Two jaws on parallel axes 86 mm apart pick up objects of 0.2 kg with a robot's head, gripping about 90 mm ahead of the axes and meeting when each is turned 7 degrees inward from straight ahead. Each carries its own servo: in mm from the axis, x forward, the case is 40.6 x 19.8 with its middle at x = 10, a 4.4 wide lead grommet at the rear, and M3 x 10 ear screws at x = -14 and 34, y = ±5, which enter the jaw by 7. Rubber strip 8 wide and 1 thick lines the inner edge, and the tip carries a 14 x 8 pad or wired grip sensor, 1 to 1.2 thick; the drive stalls at 0.94 N m, and 400 jaws are needed a year for indoor use.

The jaw is a servo frame with a long finger, all in one plane. I rout it from 10 mm ABS. The same plate, turned over, serves the other side.

The thickness comes from the fittings. It gives the M3 ear screws 7 mm of thread, over two diameters, without nuts, and leaves 1 mm beside each edge of the 8 mm rubber.

The finger reaches 98 mm, and its flat tip is centred 88 mm ahead and 31 mm inward. Turned in by 7 degrees, that point lies 41.5 mm inward. With the pads, the front of the tip reaches the middle, 43 mm away.

At stall the tip pushes with 0.94 / 0.088 = 10.7 N. Where the finger is 30 mm deep, 45 mm behind the grip, that is about 0.3 MPa, so strength does not decide the outline. Two notches in the inner edge cradle round objects. Two 4.5 mm holes in the finger can take a cable tie for the sensor's lead.

The model, in build123d:

```python
"""Jaw. One plate serves both sides, turned over."""

from math import radians, sin, tan
from build123d import *

M3 = 3
CUTTER_R = 1.6  # inside corners of routed windows
CASE_MID = -10
EAR_PITCH = (48, 10)
EAR_HOLES = [(CASE_MID + i * EAR_PITCH[0] / 2, j * EAR_PITCH[1] / 2) for i in (-1, 1) for j in (-1, 1)]
WINDOW = (41, 20.4)  # seat for a standard servo case
LEAD_NOTCH = (3, 5)  # in its end, for the grommet with the lead folded flat over it
JAW_T = 10
JAW = [(-19, -13, 6), (2, -15, 20), (22, -27, 8), (39, -14, 12), (56, -31, 1), (60, -31, 1), (63, -26, 3), (74, -26, 3), (78, -31, 1), (98, -31, 0.6),
       (98, -28, 1), (48, 17, 84), (-6, 17, 20), (-19, 11, 6)]
JAW_HOLES = [(70, -15), (43, 0)]


def rounded(corners):
    """A polygon whose corners (x, y, radius) are rounded."""
    turns = []
    for before, corner, after in zip(corners[-1:] + corners[:-1], corners, corners[1:] + corners[:1]):
        tip, r = Vector(corner[:2]), corner[2]
        a, b = (Vector(before[:2]) - tip).normalized(), (Vector(after[:2]) - tip).normalized()
        half = radians(a.get_angle(b)) / 2
        turns.append([tip + a * r / tan(half), tip + (a + b).normalized() * (r / sin(half) - r), tip + b * r / tan(half)] if r else [tip])
    edges = []
    for turn, following in zip(turns, turns[1:] + turns[:1]):
        edges += [Edge.make_three_point_arc(*turn)] if len(turn) > 1 else []
        edges.append(Edge.make_line(turn[-1], following[0]))
    face = Face(Wire(edges))
    return face if face.normal_at().Z > 0 else -face


def holes(points, d):
    with Locations(*[p[:2] for p in points]):
        Circle(d / 2, mode=Mode.SUBTRACT)


def servo_seat(centre, angle, ear_hole=M3):
    """Window, lead notch and ear holes of a standard servo; the holes are tapped, unless bolts go through."""
    with Locations(Location(centre, angle)):
        with Locations((CASE_MID, 0)):
            RectangleRounded(*WINDOW, CUTTER_R, mode=Mode.SUBTRACT)
        with Locations((CASE_MID + WINDOW[0] / 2, 0)):
            RectangleRounded(2 * LEAD_NOTCH[0], LEAD_NOTCH[1], CUTTER_R, mode=Mode.SUBTRACT)
        with Locations(*EAR_HOLES):
            Circle(ear_hole / 2, mode=Mode.SUBTRACT)


with BuildPart() as jaw:
    with BuildSketch():
        add(rounded(JAW))
        servo_seat((0, 0), 180)
        holes(JAW_HOLES, 4.5)
    extrude(amount=JAW_T)

result = jaw.part
```
